A robot's knee is worked from a drive higher up in the thigh: a crank pulls or pushes a lever on the shin through one link, which is the part wanted here. Both arms are 50 mm long and stay parallel; their pivots are 148.3 mm apart. Each pivot is a 16 mm hardened journal with a bush of 16 x 18 x 8 mm, and 8.7 mm are free along it. At full bend the straight line between the pivots passes 20.4 mm from the knee axis, at a point 45.6 mm from the lower pivot. A fixed boss 32 mm in diameter surrounds that axis. The force reaches 7.4 kN there, in either direction. One hundred are needed each year.

A straight bar 16 mm wide would come within 12.4 mm of the knee axis at full bend and hit the boss, which has a radius of 16. So the link is bowed by 5 mm, with the peak 44 mm from the lower pivot. It then clears the boss by about 1.3 mm.

The bow costs strength. On the 16 x 8 mm section, 7.4 kN give 58 MPa directly and another 108 MPa in bending, about 165 together. There is no room to thicken the bar, and 165 MPa in either direction is too much for aluminium in the long run. I mill it from 42CrMo4.

The thickness equals the bushes' 8 mm and leaves 0.35 mm of play on each side. The eyes are 27 mm across, with 4.5 mm of wall round each 18 mm bore, or about 100 MPa at full force. The bushes see 58 MPa.

The model, in build123d:

```python
"""Knee link. Bowed, to pass the knee pin at full bend. x runs from the shin's lever up to the crank, y forward."""

import math
from build123d import *

THIGH = 345
KNEE_BACK = 28
LEAD = 0.5  # lead-in chamfer
ADD = Mode.ADD
CUT = Mode.SUBTRACT


def polar(r, angle, centre=(0, 0)):
    return centre[0] + r * math.cos(math.radians(angle)), centre[1] + r * math.sin(math.radians(angle))


def outline(*corners):
    """A polygon through (u, v) corners; a third number rounds that corner."""
    points = [Vector(*c[:2]) for c in corners]
    edges, ends = [], []
    for k, corner in enumerate(corners):
        p = points[k]
        if len(corner) < 3 or not corner[2]:
            ends.append((p, p))
            continue
        a, b = (points[k - 1] - p).normalized(), (points[(k + 1) % len(points)] - p).normalized()
        half = math.acos(a.dot(b)) / 2
        reach = corner[2] / math.tan(half)
        ends.append((p + a * reach, p + b * reach))
        edges.append(Edge.make_three_point_arc(p + a * reach, p + (a + b).normalized() * corner[2] * (1 / math.sin(half) - 1), p + b * reach))
    edges += [Edge.make_line(a[1], b[0]) for a, b in zip(ends, ends[1:] + ends[:1]) if (a[1] - b[0]).length > 1e-6]
    face = Face(Wire(edges))
    return face if face.normal_at().Z > 0 else -face


def disc(d, centre=(0, 0)):
    return Face(Wire.make_circle(d / 2, Plane((*centre, 0))))


def hull(*circles):
    """A belt round (u, v, d) circles."""
    if sum(a[0] * b[1] - b[0] * a[1] for a, b in zip(circles, circles[1:] + circles[:1])) < -1e-6:
        circles = circles[::-1]
    normals = []
    for a, b in zip(circles, circles[1:] + circles[:1]):
        span = math.hypot(b[0] - a[0], b[1] - a[1])
        normals.append(math.degrees(math.atan2(b[1] - a[1], b[0] - a[0]) - math.acos((a[2] - b[2]) / 2 / span)))
    edges = []
    for k, (a, b) in enumerate(zip(circles, circles[1:] + circles[:1])):
        first, sweep = normals[k - 1], (normals[k] - normals[k - 1]) % 360
        edges.append(Edge.make_three_point_arc(*(polar(a[2] / 2, first + sweep * t, a) for t in (0, 0.5, 1))))
        edges.append(Edge.make_line(polar(a[2] / 2, normals[k], a), polar(b[2] / 2, normals[k], b)))
    return Face(Wire(edges))


def slot(a, b, width):
    return hull((*a, width), (*b, width))


def pad(sketch, plane, start, end, mode=ADD):
    """Extrudes a sketch, or several, drawn on plane, from start to end along its normal."""
    faces = [face for item in (sketch if isinstance(sketch, list) else [sketch]) for face in item.faces()]
    low, high = sorted((start, end))
    return extrude([plane.offset(low) * face for face in faces], amount=high - low, dir=plane.z_dir, mode=mode)


def along_z(sketch, z0, z1, mode=ADD):
    return pad(sketch, Plane.XY, z0, z1, mode)


def turned(*profile, on=Plane.XY, mode=ADD):
    """Revolves a closed profile of (diameter, z) about z of each plane; a third number chamfers that corner."""
    points = [Vector(p[0] / 2, p[1]) for p in profile]
    corners = []
    for k, p in enumerate(points):
        size = profile[k][2] if len(profile[k]) > 2 else 0
        corners += [p + (q - p).normalized() * size for q in (points[k - 1], points[(k + 1) % len(points)])] if size else [p]
    section = Plane.XZ * outline(*[(c.X, c.Y) for c in corners])
    solid = revolve(section, Axis.Z, mode=Mode.PRIVATE)
    return add([plane.location * solid for plane in (on if isinstance(on, list) else [on])], mode=mode)


def bore(d, depth, on, lead=LEAD, above=0):
    """A flat-bottomed bore from the plane into -z, with a lead-in."""
    mouth = [(d + 2 * lead, above)] if above else []
    turned((0, above), *mouth, (d + 2 * lead, 0), *([(d, -lead)] if lead else []), (d, -depth), (0, -depth), on=on, mode=CUT)


def one(part):
    """The finished piece, as a single solid."""
    (solid,) = part.solids()
    return solid


LINK_BUSH = (16, 18, 8)
KNEE_AT, KNEE_MOTOR = (-KNEE_BACK, -THIGH), (3, -200)
KNEE_LINK = LINK_BUSH[2]

length, bow, width, eye = math.dist(KNEE_AT, KNEE_MOTOR), 5, 16, 27
with BuildPart() as link:
    along_z([slot((0, 0), (44, bow), width), slot((44, bow), (length, 0), width), disc(eye), disc(eye, (length, 0))], -KNEE_LINK / 2, KNEE_LINK / 2)
    bore(LINK_BUSH[1], KNEE_LINK, [Plane((x, 0, KNEE_LINK / 2)) for x in (0, length)], 0.3)

result = one(link.part)
```
